Closes the top of a robot's telescopic column, carries the head, and takes the push of the lifting screw. Datum: the tube's upper end, on its axis; y to the rear.

- Tube: 91 mm outside, 85.4 mm across four inner lands at front, back and sides. A countersunk M3 hole in each, 7 mm down.
- Head's yoke: flat, 3 mm thick, resting 3 mm above the datum; M4 screws on 48 (x) by 36 (y). A 10 mm hole in its middle clears the head of the M4 screw that holds the lifting screw's end, and a 20 mm cut-out clears the strain relief.
- Lifting screw: plain 9 mm end, M4 thread in its end, a flat 18 mm down. Its end sits 3 mm down. It pushes up with 225 N and must not turn.
- Cable: a strain relief for a 12 mm hole in a 6 mm panel, at y = -28. Below, the cable coils at 25 mm radius.
- Room: 35 mm down.

A hand on the head's corner adds 100 N down, 141 mm sideways and 108 mm forward. 100 a year.

Head, tube and lifting screw must share one axis, so I turn the plug, boss and bore in one chucking, from aluminium 6061, and anodise it.

A 3 mm flange rests on the tube's end and carries the weight. Under it an 85.1 mm plug, 14 mm deep, fits between the lands and takes the four M3 screws in a wall 6.5 mm thick.

The web is 6 mm, as the strain relief asks. It also gives the yoke's M4 screws 5 mm of thread. The leaning hand loads the worst of them with about 10,800 / 36 / 2 + 14,100 / 48 / 2 = 300 N, which is little for that thread.

A central boss, 22 mm across, reaches 22 mm down and guides the lifting screw in a 9.1 mm bore. The screw's end bears on the web; an M4 set screw on its flat stops it turning.

Round the boss a 72 mm pocket is milled out. It saves weight and gives the strain relief and the cable room to turn.

The part in build123d (millimetres):

```python
"""Top plate."""

from build123d import *

CLEAR = {1.7: 2, 2: 2.4, 3: 3.4, 4: 4.5, 5: 5.5, 6: 6.6}  # clearance holes
LEAD_IN = 0.5
OUTER_D = 91
TUBE_WALL = 1.6
OUTER_Z = (237, 912)  # heights of the tube's ends above the floor, with the column lowered
RIB_H = 1.2
SQUARE = range(0, 360, 90)
EXIT_D = 12
SPINDLE_BLANK = 9
PLUG_FLANGE = 3
PLUG_PLAY = 0.15
TOP_PLUG, TOP_WEB, TOP_BOSS, TOP_POCKET_R, TOP_SCREW_Z = 14, 6, (22, 8), 36, 905
TOP_EXIT_Y = -28
YOKE_SCREWS = (48, 36)


def grid(sizes, x=0, y=0):
    """The four corners of a hole pattern about x, y."""
    a, b = sizes if isinstance(sizes, tuple) else (sizes, sizes)
    return [(x + i * a / 2, y + j * b / 2) for i in (-1, 1) for j in (-1, 1)]


def radial(angle, r, z):
    """A place at radius r whose z points away from the axis and whose y points up."""
    return Rot(0, 0, angle) * Pos(r, 0, z) * Plane.YZ.location


def half_section(*points):
    """Half of a round piece about z, from (diameter, z) points."""
    with BuildSketch(Plane.XZ) as s:
        Polygon(*[(d / 2, z) for d, z in points], align=None)
    return s.sketch


plug_d = lambda tube: tube - 2 * (TUBE_WALL + RIB_H + PLUG_PLAY)
BOSS_SCREW_Z = OUTER_Z[1] - TOP_PLUG - TOP_BOSS[1] / 2
TOP_FLOOR, TOP_BOSS_END = PLUG_FLANGE - TOP_WEB, -TOP_PLUG - TOP_BOSS[1]
TOP_OUTSIDE = [(TOP_BOSS[0] - 2 * LEAD_IN, TOP_BOSS_END), (TOP_BOSS[0], TOP_BOSS_END + LEAD_IN), (TOP_BOSS[0], -TOP_PLUG), (plug_d(OUTER_D) - 2, -TOP_PLUG), (plug_d(OUTER_D), 1 - TOP_PLUG), (plug_d(OUTER_D), 0), (OUTER_D, 0), (OUTER_D, PLUG_FLANGE)]
TOP_BORE = SPINDLE_BLANK + 0.1

with BuildPart() as p:
    revolve(half_section(*TOP_OUTSIDE, (CLEAR[4], PLUG_FLANGE), (CLEAR[4], TOP_FLOOR), (TOP_BORE, TOP_FLOOR), (TOP_BORE, TOP_BOSS_END)), Axis.Z)
    with BuildSketch(Plane.XY.offset(-TOP_PLUG)):
        Circle(TOP_POCKET_R)
        Circle(TOP_BOSS[0] / 2, mode=Mode.SUBTRACT)
    extrude(amount=TOP_PLUG + TOP_FLOOR, mode=Mode.SUBTRACT)
    with Locations(*grid(YOKE_SCREWS)):
        Hole(4 / 2, TOP_WEB)
    with Locations((0, TOP_EXIT_Y)):
        Hole(EXIT_D / 2, TOP_WEB)
    with Locations(*[radial(a, OUTER_D / 2, TOP_SCREW_Z - OUTER_Z[1]) for a in SQUARE]):
        Hole(3 / 2, OUTER_D / 2 - TOP_POCKET_R + 1)
    with Locations(radial(0, TOP_BOSS[0] / 2, BOSS_SCREW_Z - OUTER_Z[1])):
        Hole(4 / 2, TOP_BOSS[0] / 2)

result = p.part
```
